We need the turning body of a chain binder, 50,000 a year. It draws in two eye screws, one at each end, with 1 in stub Acme threads of opposite hand, 5 to the inch. All positions are from the body's end with the screw closed. Each screw has a 45° cone, 24.5 mm across, that must seat in the mouth, and a shank reaching 122 mm in. A 5 × 25 mm pin crosses the shank at 115.9 mm. It must meet a face after 17 turns out, and is driven in from outside with the screw one turn out, at 110.8 mm.

A ratchet gear, bore 34.3 mm and 16 mm wide, sits at mid-length on an 8 mm cross pin, which the screw tips must clear. Handle cheeks bored 34.5 mm turn beside it and reach out to 110.5 mm; gear and handle, not yet pinned, are slid aside while the stop pins go in.

The pull is 40.9 kN, proof 82 kN, torque 158 Nm. It works outdoors, greased monthly.

Gear and cheeks fit round a body just under 34 mm, so I use cold-finished 33.7 × 6.3 pipe, bought tempered in 42CrMo4, and leave its outside alone. Two 122 mm shanks, the 8 mm pin and 1 mm to each side of it make 254 mm.

The stop face lies at 115.9 − 17 × 5.08 − 2.5 = 27 mm, which sets the nut's length. Behind it a 26.2 mm recess lets the 25 mm pin travel. The recess ends 8 mm from the middle, so the gear's pin bears in the full 5.6 mm wall.

A 7.5 mm hole at 110.8 mm admits each stop pin, with room for error in the thread's angle; it also drains and greases the bore, through the 3.5 mm of its width that the cheek leaves open. The section there sees 40,900 / 325 = 126 MPa. A 1.5 mm chamfer at each mouth takes the screw's cone. All turning is done from the two ends, and the cross holes are drilled in a jig.

The model, in FreeCAD:

```python
"""Barrel, along Z with its middle at the origin; the brief's positions run inward from each end."""

import math
import FreeCAD as App
import Part
from FreeCAD import Vector

PITCH, FLANK_ANGLE, GROOVE_ROOT = 5.08, 29, 2.05
NUT_MAJOR = 26
NUT_MINOR = 22.5
RIGHT, LEFT = 1, -1
TURNS = 17  # from collar to stop pin: 173 of take-up
BACKED_OUT = 1  # turns from closed at which the stop pins line up with their access holes
BARREL_D, BARREL_L, BARREL_CHAMFER, MOUTH_CHAMFER = 33.7, 254, 0.5, 1.5
NUT_L, RECESS_D, RECESS_END = 27, 26.2, 119  # the full wall stays under the gear
THREAD_START = {RIGHT: -83, LEFT: -32}  # round from the gear's pin
BARREL_ENDS = {
    hand: App.Placement(Vector(0, 0, 0), App.Rotation(Vector(0, 0, 1), THREAD_START[hand]))
    * App.Placement(Vector(0, 0, 0), App.Rotation(Vector(0, 1, 0), flip))
    * App.Placement(Vector(0, 0, BARREL_L / 2), App.Rotation())
    for hand, flip in ((RIGHT, 0), (LEFT, 180))
}
GEAR_PIN_D = 8
STOP_PIN_D = 5
STOP_AT = NUT_L + TURNS * PITCH + STOP_PIN_D / 2
ACCESS_D, ACCESS_AT = 7.5, STOP_AT - BACKED_OUT * PITCH  # half a pitch wider than the stop pin; it also drains and greases the barrel


def thread_groove(root_d, crest_d, hand, turns):
    """An Acme groove about Z, starting on +X at z = 0."""
    depth = (crest_d - root_d) / 2
    depth += math.copysign(0.3, depth)
    root, mouth = GROOVE_ROOT / 2, GROOVE_ROOT / 2 + abs(depth) * math.tan(math.radians(FLANK_ANGLE / 2))
    helix = Part.makeLongHelix(PITCH, turns * PITCH, root_d / 2, 0, hand == LEFT)
    profile = Part.makePolygon([
        Vector(root_d / 2, 0, -root), Vector(root_d / 2 + depth, 0, -mouth),
        Vector(root_d / 2 + depth, 0, mouth), Vector(root_d / 2, 0, root),
        Vector(root_d / 2, 0, -root),
    ])
    return Part.Wire(helix).makePipeShell([profile], True, True)


end, r, c = BARREL_L / 2, BARREL_D / 2, BARREL_CHAMFER
half = [
    (r, end - c), (r - c, end),
    (NUT_MINOR / 2 + MOUTH_CHAMFER, end), (NUT_MINOR / 2, end - MOUTH_CHAMFER), (NUT_MINOR / 2, end - NUT_L),
    (RECESS_D / 2, end - NUT_L), (RECESS_D / 2, end - RECESS_END), (NUT_MINOR / 2, end - RECESS_END),
]
outline = half + [(x, -z) for x, z in reversed(half)] + half[:1]
barrel = Part.Face(Part.makePolygon([Vector(x, 0, z) for x, z in outline])).revolve(
    Vector(0, 0, 0), Vector(0, 0, 1), 360
)
barrel = barrel.cut(Part.makeCylinder(GEAR_PIN_D / 2, 2 * BARREL_D, Vector(-BARREL_D, 0, 0), Vector(1, 0, 0)))

access = Part.makeCylinder(ACCESS_D / 2, BARREL_D, Vector(0, 0, -ACCESS_AT), Vector(0, -1, 0))
groove_turns = math.ceil(NUT_L / PITCH) + 1  # runs out past the mouth and into the recess
for hand, mouth in BARREL_ENDS.items():
    access.Placement = mouth
    barrel = barrel.cut(access)
    groove = thread_groove(NUT_MAJOR, NUT_MINOR, hand, groove_turns)
    groove.Placement = mouth * App.Placement(Vector(0, 0, (0.5 - groove_turns) * PITCH), App.Rotation())
    barrel = barrel.cut(groove)

result = barrel
Part.show(result)
```
